A vacuum squeegee dries the floor behind a cleaning robot. Its rear blade stops the water; this one faces forward, lets water and air into the channel between the two, and keeps the air fast at the floor.
- It lies on the concave front wall of a plastic carrier: radius 476 mm, 36 degrees to each side of the middle.
- Heights from the carrier's lower edge: floor 11.5 mm below, overhanging eaves 28.5 mm above, with a 1.5 mm round in the corner.
- M4 screws 10 mm above that edge, at 5, 16 and 32 degrees to each side. A steel strap clamps it from the front.
- The edge must press on the floor, bent by 2.5 mm.
- The suction hose is 25 mm outside and about 20 mm inside.
- Rubber seals between the blades' tips close both ends of the channel down to the floor, so the air comes in through this blade only.
- Wet grit and detergent, at up to 1.2 m/s.
- 4,000 a year, plus spares.

The blade must bend, wipe and wear, and be cheap to replace. I cut it from 3 mm natural rubber sheet as a flat strip, which takes the carrier's curve when the strap is tightened. No mould is needed.

It is 41 mm high: 14 mm hang below the carrier, which is 2.5 mm more than the distance to the floor, and 27 mm are clamped. Its top stays 1.5 mm under the eaves, clear of the round in the corner. Six holes of 4.5 mm take the screws.

Thirteen notches, 5 mm wide and 6 mm high, stand every 5 degrees along the lower edge. With the blade pressed down, about 3.5 mm of their height stays open. That makes 13 × 5 × 3.5 = 228 mm², less than three quarters of the hose's 314 mm². So the air is faster at the floor than in the hose.

CAD program (CadQuery, mm):

```python
"""Front blade, drawn in the carrier's curve. Its unbent lower edge is at z = 0, and the carrier's lower edge at z = 14; the front is -y."""

import math
import cadquery as cq

WALL, COVE = 3, 1.5  # the carrier's top wall, and the round in the corner under its eaves
BLADE_R, BLADE_Y, BLADE_ANGLE, CHANNEL, BLADE_T = 490, 179, 36, 28, 3
CARRIER_Z = (14, 45.5)
STRAP_SCREWS = (-32, -16, -5, 5, 16, 32)
STRAP_SCREW_Z = 24
BLADE_TOP = CARRIER_Z[1] - WALL - COVE  # behind the straps, under the round of the carrier's eaves


def polar(r, angle):
    return r * math.cos(math.radians(angle)), r * math.sin(math.radians(angle))


def facing(angle, z=0):
    """A workplane inside the blade's curve, facing outward at an angle from its middle; its x is level."""
    plane = cq.Plane(
        origin=(0, BLADE_Y - BLADE_R, z),
        xDir=(*polar(1, 180 + angle), 0),
        normal=(*polar(1, 90 + angle), 0),
    )
    return cq.Workplane(plane).workplane(offset=BLADE_R - 30)


BOLT_HOLE = 4.5
NOTCHES, NOTCH = range(-30, 31, 5), (5, 6)

outer = BLADE_R - CHANNEL / 2
inner = outer - BLADE_T

blade = (
    cq.Workplane("XY", origin=(0, BLADE_Y - BLADE_R, 0))
    .moveTo(*polar(inner, 90 - BLADE_ANGLE))
    .threePointArc((0, inner), polar(inner, 90 + BLADE_ANGLE))
    .lineTo(*polar(outer, 90 + BLADE_ANGLE))
    .threePointArc((0, outer), polar(outer, 90 - BLADE_ANGLE))
    .close()
    .extrude(BLADE_TOP)
)

for a in STRAP_SCREWS:
    blade = blade.cut(facing(a, STRAP_SCREW_Z).circle(BOLT_HOLE / 2).extrude(30))

for a in NOTCHES:
    blade = blade.cut(facing(a).rect(NOTCH[0], 2 * NOTCH[1]).extrude(30))

result = blade
```
